- The rear half of a tilting camera head on a quadcopter; it closes round the tilt servo.
- Datum: tilt axis at the middle of the head. x runs along it, y toward the tail, z up.
- The front half meets it at y 0 with an eight-sided outline: x ±10.5, z −12.2 to 10.3, corners cut 2.4 mm. Two 3.2 mm bosses there, at x ±6, z 6, have 1.1 mm pilots for 1.4 x 4 mm screws.
- Fixed trunnions, 6 mm across, enter from both sides to x 8.6 and −9.5. The cheeks that carry them stand at x ±11.4.
- Servo case: x −6 to 8.2, y ±3.1, z −10.3 to 3.2. It pushes back with 15 mN m, and with 30 mN m at its peak.
- The head turns from level to face down. A fixed plate lies 12.2 mm above the axis.
- 100,000 a year, for dry air at 0 to 40 °C.

The fixed plate sets the shape. As the head turns face down, its upper rear edge passes under that plate. A square back 7.5 mm deep would swing at √(7.5² + 10.3²) = 12.7 mm and hit it. I slope the top down to z 8.8 at the rear, which brings the swing to 11.6 mm and leaves 0.6 mm.

It is an ABS moulding with 1 mm walls. The screw wells set its depth. A back that ended at y 8.5 would need its top edge at z 7.9 for the same swing, and over the mouths of the wells the sloped top would thin to 0.3 mm, which may not fill and chips easily. Ending at y 7.5, the back keeps 1.1 mm there. Half collars, 10 mm across, stand out on both sides to x ±11.2, 0.2 mm from the cheeks. With the front half they form a 6.2 mm bore round the trunnions.

Two ribs cradle the servo's case and one carries a stop for its end, so the torque goes into the head without glue. The screws sit in 3 mm wells, on 1.2 mm webs at the joint. Ribs, wells and half bores all follow the draw.

The part in CadQuery (millimetres):

```python
"""Head back."""

import math
import cadquery as cq

WALL = 1.2
THIN = 1.0
DRAFT = 1
FIT = 0.1
SMALL_CLEAR = 1.6
SMALL_WELL = 3.0
HEAD, HEAD_Z, HEAD_Y, HEAD_CORNER = 21, (-12.2, 10.3), (-9.5, 7.5), 3
HEAD_SCREWS = (6, 6)
COLLAR = 10
TRUNNION = 6
CHEEK_X = (11.4, 17)
CAP_X = 19
SERVO_X = (-6, 8.2)
SERVO = (6.2, 13.5)
SERVO_TOP = 3.2


def tan(degrees):
    return math.tan(math.radians(degrees))


def octagon(x0, x1, y0, y1, corner, inset):
    """A box outline with 45 degree corners, every side moved inward by inset."""
    x0, x1, y0, y1 = x0 + inset, x1 - inset, y0 + inset, y1 - inset
    corner -= (2 - math.sqrt(2)) * inset
    return [(x0 + corner, y0), (x1 - corner, y0), (x1, y0 + corner), (x1, y1 - corner), (x1 - corner, y1), (x0 + corner, y1), (x0, y1 - corner), (x0, y0 + corner)]


def head_plan(w):
    return octagon(-HEAD / 2, HEAD / 2, HEAD_Z[0], HEAD_Z[1], HEAD_CORNER - 0.6, w)


def head_back_body(w):
    # the top edge swings clear of the fixed plate, and leaves a full wall over the screw wells
    rear = octagon(-HEAD / 2 + 0.6, HEAD / 2 - 0.6, HEAD_Z[0] + 2.7 - 0.4 * w, HEAD_Z[1] - 1.5 + 0.4 * w, HEAD_CORNER - 0.6, w)
    rows = [(-w, head_plan(w)), (4.6 - 0.3 * w, head_plan(w + 0.15)), (HEAD_Y[1] - w, rear)]
    wires = [cq.Wire.makePolygon([cq.Vector(x, y, z) for x, z in points], close=True) for y, points in rows]
    return cq.Workplane(obj=cq.Solid.makeLoft(wires, True))


def peg(x, z, d, y0, y1):
    """A round boss or well of diameter d at y0, widening toward y1."""
    height = y1 - y0
    cone = cq.Solid.makeCone(d / 2, d / 2 + height * tan(DRAFT / 2), height, cq.Vector(x, y0, z), cq.Vector(0, 1, 0))
    return cq.Workplane(obj=cone)


def rib(x0, x1, z0, z1):
    """A rib with the given outline at its free edge, widening toward the back."""
    depth = HEAD_Y[1] - 0.4
    spread = 2 * depth * tan(DRAFT / 2)
    return (
        cq.Workplane("XZ", origin=((x0 + x1) / 2, HEAD_Y[1], (z0 + z1) / 2))
        .rect(x1 - x0 + spread, z1 - z0 + spread)
        .extrude(depth, taper=DRAFT / 2)
    )


def servo_ribs():
    """Ribs that cradle the servo's case, with a stop for its end."""
    bottom, floor = SERVO_TOP - SERVO[1], HEAD_Z[0] + 0.6
    ribs = [rib(x - 0.6, x + 0.6, floor, HEAD_SCREWS[1] - 1) for x in (SERVO_X[0] + 0.6, HEAD_SCREWS[0])]
    stop = rib(SERVO_X[0] - WALL, SERVO_X[0] + 0.3, floor, bottom + 2.4)
    case = (
        cq.Workplane("XY")
        .box(SERVO_X[1] - SERVO_X[0] + 1.02, SERVO[0], SERVO[1] + 0.04, centered=(False, True, False))
        .translate((SERVO_X[0] - 0.02, 0, bottom - 0.02))
    )
    return [ribs[0].union(stop).cut(case), ribs[1].cut(case)]


screws = [(side * HEAD_SCREWS[0], HEAD_SCREWS[1]) for side in (1, -1)]

head = head_back_body(0).cut(head_back_body(THIN))

# half collars on both sides
for side in (1, -1):
    collar = (
        cq.Workplane("YZ", origin=(side * (HEAD / 2 - 0.8), 0, 0))
        .moveTo(0, -COLLAR / 2)
        .threePointArc((COLLAR / 2, 0), (0, COLLAR / 2))
        .close()
        .extrude(side * (CHEEK_X[0] - 2 * FIT - HEAD / 2 + 0.8))
    )
    head = head.union(collar)

inner = servo_ribs() + [peg(x, z, SMALL_WELL + 2, 0, HEAD_Y[1]) for x, z in screws]
for feature in inner:
    head = head.union(feature.intersect(head_back_body(THIN / 2)))

for x, z in screws:
    head = head.cut(peg(x, z, SMALL_WELL, WALL, 12))
head = head.cut(cq.Workplane("XZ", origin=(0, 2, 0)).pushPoints(screws).circle(SMALL_CLEAR / 2).extrude(3))

# the bore that the trunnions run in
bore = cq.Workplane("YZ").circle(TRUNNION / 2 + FIT).extrude(CAP_X, both=True)
result = head.cut(bore)
```
